A battery box on an outdoor cleaning robot needs a light cover that one person lifts off by hand. It goes over a base plate 194 mm wide, 373 mm long and 6 mm thick. Inside its foot a stiff frame, 194 × 374 mm and 10 mm high, stands on that plate and holds it down. The tallest thing on that plate is a strapped battery, whose top is 83 mm above the plate's underside, and cables cross above it. The far end wall carries a stop button and a switch with 22 mm necks, at the middle and 58 mm to one side, and a supply socket with a 30 mm neck 58 mm to the other, all 50 mm up; a stiff plate will back that wall. Sun, dust and rain, -20 to +45 °C, 300 a year.

A deep, open shell at 300 a year fits vacuum forming: the tool is simple, and the sheet has no seams to leak. ASA stands up to sunlight without paint.

The shell is 200 × 380 mm at its foot, 95 mm high and 2 mm thick. That leaves at least 1 mm round the base plate at the rim, and 10 mm above the battery's strap for cables. The walls lean in by 3 degrees so that the part comes off its raised tool. Corners of 14 mm, and 8 mm round the top, keep the sheet from thinning sharply where it stretches.

Three holes are drilled square to the leaning far wall: two of 22.3 mm and one of 30.3 mm, which gives each neck 0.3 mm of play. A 2 mm plastic wall would flex when the stop button is struck, and I rely on the backing plate for that.

The part in CadQuery (millimetres):

```python
"""Hood."""

import math
import cadquery as cq

BOX_W = 200
BOX_L = 380
BOX_H = 95
BOX_CORNER = 14
BOX_EDGE = 8
HOOD_T, HOOD_DRAFT = 2, 3  # draft
PANEL_Z = 50
PANEL_PLAY = 0.3
SMALL_NECK, LARGE_NECK, STOP_X, ISOLATOR_X, SOCKET_X = 22, 30, 0, -58, 58
PANEL_HOLES = {STOP_X: SMALL_NECK + PANEL_PLAY, ISOLATOR_X: SMALL_NECK + PANEL_PLAY, SOCKET_X: LARGE_NECK + PANEL_PLAY}


def hood_body(inset):
    outline = (
        cq.Sketch()
        .rect(BOX_W - 2 * inset, BOX_L - 2 * inset)
        .vertices()
        .fillet(BOX_CORNER - inset)
    )
    return (
        cq.Workplane("XY")
        .placeSketch(outline)
        .extrude(BOX_H - inset, taper=HOOD_DRAFT)
        .faces(">Z")
        .edges()
        .fillet(BOX_EDGE - inset)
    )


def far_wall(x):
    """A place on the outside of the hood's far wall."""
    draft = math.radians(HOOD_DRAFT)
    return cq.Plane(
        origin=(x, BOX_L / 2 - PANEL_Z * math.tan(draft), PANEL_Z),
        xDir=(1, 0, 0),
        normal=(0, math.cos(draft), math.sin(draft)),
    )


hood = hood_body(0).cut(hood_body(HOOD_T))
for x, d in PANEL_HOLES.items():
    hood = hood.cut(cq.Workplane(far_wall(x)).circle(d / 2).extrude(-2 * HOOD_T))

result = hood
```
